- A passive finger for a toy-sized humanoid's hand. It should look jointed and curl toward the palm, so that a small load can hang on it.
- Datum: its screw, on the inner face of the hand's back; distances run down the hand and out from that face.
- One M2.5 screw comes through the 1.5 mm back from outside.
- Three sit side by side at 8.5 mm pitch. The hand's side walls are 5.5 mm from the outer fingers' screws, with a 1.5 mm radius in the corner.
- The hand's back ends 5 mm below the screw. Above, 16 mm is free.
- Load: 100 g on one finger; in a fall, the robot's 20 N on one tip.
- 3,000 a year, six per robot.

A curled, jointed outline is free when it is cut by laser, so the finger is a flat profile from 8 mm plate, set on edge. No mould or bending is needed. At 8.5 mm pitch, 8 mm leaves 0.5 mm between fingers, and the outer ones just clear the corner radius.

The root stands against the hand's back and is tapped right through its 6.5 mm width, which gives the screw ample thread. One screw is enough, because the neighbours and walls stop the finger from turning far.

Below the hand, three segments curl inward. The middle of the tip lies 35.5 mm below the screw and 16 mm from the back, and forms a hook when the elbow is bent inward. Notches 0.8 mm deep on both edges mark the joints and leave 4.9 mm. At the first joint, 32 mm from the tip, a fall gives 20 × 32 / (8 × 4.9² / 6) = 20 MPa. The 5052 yields at about 190 MPa.

CAD program (build123d, mm):

```python
"""Finger. Three segments with a notch at each joint; its root lies inside the back of the hand.

x = 0 is the outside of the hand's back, the palm lies toward -x, and z points up the hand; the brief's datum, the screw at the back's inner face, is at (-1.5, 0, -35).
"""

import math
from build123d import *

TAPPED = 2.5
KNUCKLE = -40
FINGER_SCREW = -35
FINGER_T, FINGER_W, FINGER_ROOT = 8, 6.5, -29
FINGER_JOINTS = [(4.75, KNUCKLE - 1.5), (6, -53), (10.5, -62.5), (17.5, -70.5)]
FRONT = Plane.XZ
SIDE = Plane.YZ
Z = Vector(0, 0, 1)
FAR = 150


def outline(*corners):
    """A face through corners (u, v), or (u, v, radius) where they are rounded."""
    spots, turns = [Vector(c[0], c[1]) for c in corners], []
    for k, (spot, corner) in enumerate(zip(spots, corners)):
        back, ahead = (spots[k - 1] - spot).normalized(), (spots[(k + 1) % len(spots)] - spot).normalized()
        if len(corner) > 2 and corner[2]:
            half = math.acos(back.dot(ahead)) / 2
            run, rise = corner[2] / math.tan(half), corner[2] / math.sin(half) - corner[2]
            turns.append((spot + back * run, spot + (back + ahead).normalized() * rise, spot + ahead * run))
        else:
            turns.append((spot,))
    edges = []
    for turn, following in zip(turns, turns[1:] + turns[:1]):
        if len(turn) == 3:
            edges.append(Edge.make_three_point_arc(*turn))
        if (following[0] - turn[-1]).length > 1e-5:
            edges.append(Edge.make_line(turn[-1], following[0]))
    return Face(Wire(edges))


def level(plane, at):
    """The sketch plane, moved to that coordinate."""
    return plane.offset(-at if plane is FRONT else at)


def pad(plane, face, start, end, mode=Mode.ADD):
    """Extrudes a sketch between two coordinates."""
    with BuildSketch(level(plane, (start + end) / 2)) as sketch:
        add(face)
    extrude(sketch.sketch, amount=abs(end - start) / 2, both=True, mode=mode)


def pocket(plane, face, start=-FAR, end=FAR):
    pad(plane, face, start, end, Mode.SUBTRACT)


def holes(plane, points, d, start=-FAR, end=FAR):
    with BuildSketch() as sketch:
        with Locations(*points):
            Circle(d / 2)
    pocket(plane, sketch.sketch, start, end)


spine = [Vector(-x, z) for x, z in [(FINGER_JOINTS[0][0], FINGER_ROOT), *FINGER_JOINTS]]
ways = [(b - a).normalized() for a, b in zip(spine, spine[1:])]
edges = []
for side in (1, -1):
    half = side * FINGER_W / 2
    edge = [(*tuple(spine[0] + Z.cross(ways[0]) * half)[:2], 1)]
    for joint, before, after in zip(spine[1:], ways, ways[1:]):
        notch = joint + Z.cross(before + after).normalized() * (half - side * 0.8)
        edge += [tuple(p)[:2] for p in (joint - before * 1.5 + Z.cross(before) * half, notch, joint + after * 1.5 + Z.cross(after) * half)]
    edges.append([*edge, (*tuple(spine[-1] + Z.cross(ways[-1]) * half * 0.8)[:2], 2)])
with BuildPart() as finger:
    pad(FRONT, outline(*edges[0], *reversed(edges[1])), -FINGER_T / 2, FINGER_T / 2)
    holes(SIDE, [(0, FINGER_SCREW)], TAPPED)

result = finger.part
```
